A carriage on two guide rods needs an adjustable end to its stroke, and the setter moves this stop by hand along one of the rods. The rod is 20 mm in diameter, hardened and chromed. The carriage's shock absorber strikes parallel to the rod, 37 mm below its axis, with a 15 mm cap; a frame beam begins 27 mm outboard of the rod's axis, so the stop must be worked from above or from the inner side. The carriage, 10.4 kg at 0.5 m/s, is stopped in 15 mm while its cylinder still pushes with 220 N: 87 + 220, about 310 N on average. It must not creep on the rod. There is oil mist. Annual quantity 400.

The stop is a ring with an arm and a clamping ear, all of one thickness. Investment casting in steel gives that outline and the slit near net shape; then only the rod bore is drilled out and reamed and the screw hole drilled and tapped. Nickel plating keeps rust off.

The ring has 7 mm of wall round the 20 mm bore. A 3 mm slit runs through the ear, which points inward because the beam blocks the other side. An M6 screw from above, 20 mm from the rod's axis, draws it shut.

The arm reaches down to a 20 mm round pad, wider than the absorber's cap. It is 14 mm thick along the rod, which is the direction of the blow: 310 × 20 / (23 × 14² / 6) = 8 MPa where it leaves the ring. The grip on the rod is to be tested.

The model, in CadQuery:

```python
"""Kick stop."""

import cadquery as cq

CLEAR = {6: 6.6}  # ISO 273 medium
LEAD_IN = 0.5

ROD_D = 20
SLIT = 3
REAR_ABSORBER_Z = -37
KICK_STOP_T, KICK_STOP_R, KICK_STOP_EAR = 14, 17, 10


def kick_stop_blank():
    ear = (
        cq.Workplane("XZ")
        .center(-14, 0)
        .rect(26, 2 * KICK_STOP_EAR)
        .extrude(-KICK_STOP_T)
        .edges("|Y")
        .fillet(1.5)
    )
    arm = (
        cq.Workplane("XZ")
        .polyline([(-12, -12), (-10, REAR_ABSORBER_Z), (10, REAR_ABSORBER_Z), (12, -12)])
        .close()
        .extrude(-KICK_STOP_T)
    )
    tip = cq.Workplane("XZ").center(0, REAR_ABSORBER_Z).circle(10).extrude(-KICK_STOP_T)
    return cq.Workplane("XZ").circle(KICK_STOP_R).extrude(-KICK_STOP_T).union(arm).union(tip).union(ear)


# Rod bore, with a lead-in at y = 0
bore = cq.Workplane("XZ").circle(ROD_D / 2).extrude(-KICK_STOP_T)
stop = (
    kick_stop_blank()
    .cut(bore)
    .edges(cq.selectors.BoxSelector((-11, -1, -11), (11, 1, 11), boundingbox=True))
    .chamfer(LEAD_IN)
)

# Clamping slit
slit = cq.Workplane("XY").box(40, KICK_STOP_T, SLIT, centered=(False, False, True)).translate((-40, 0, 0))
stop = stop.cut(slit)

# M6 clamping screw: clear above the slit, tapped below it
screw = cq.Workplane("XY", origin=(-20, KICK_STOP_T / 2, 0))
stop = stop.cut(screw.circle(CLEAR[6] / 2).extrude(KICK_STOP_EAR))
stop = stop.cut(screw.circle(6 / 2).extrude(-KICK_STOP_EAR))

result = stop
```
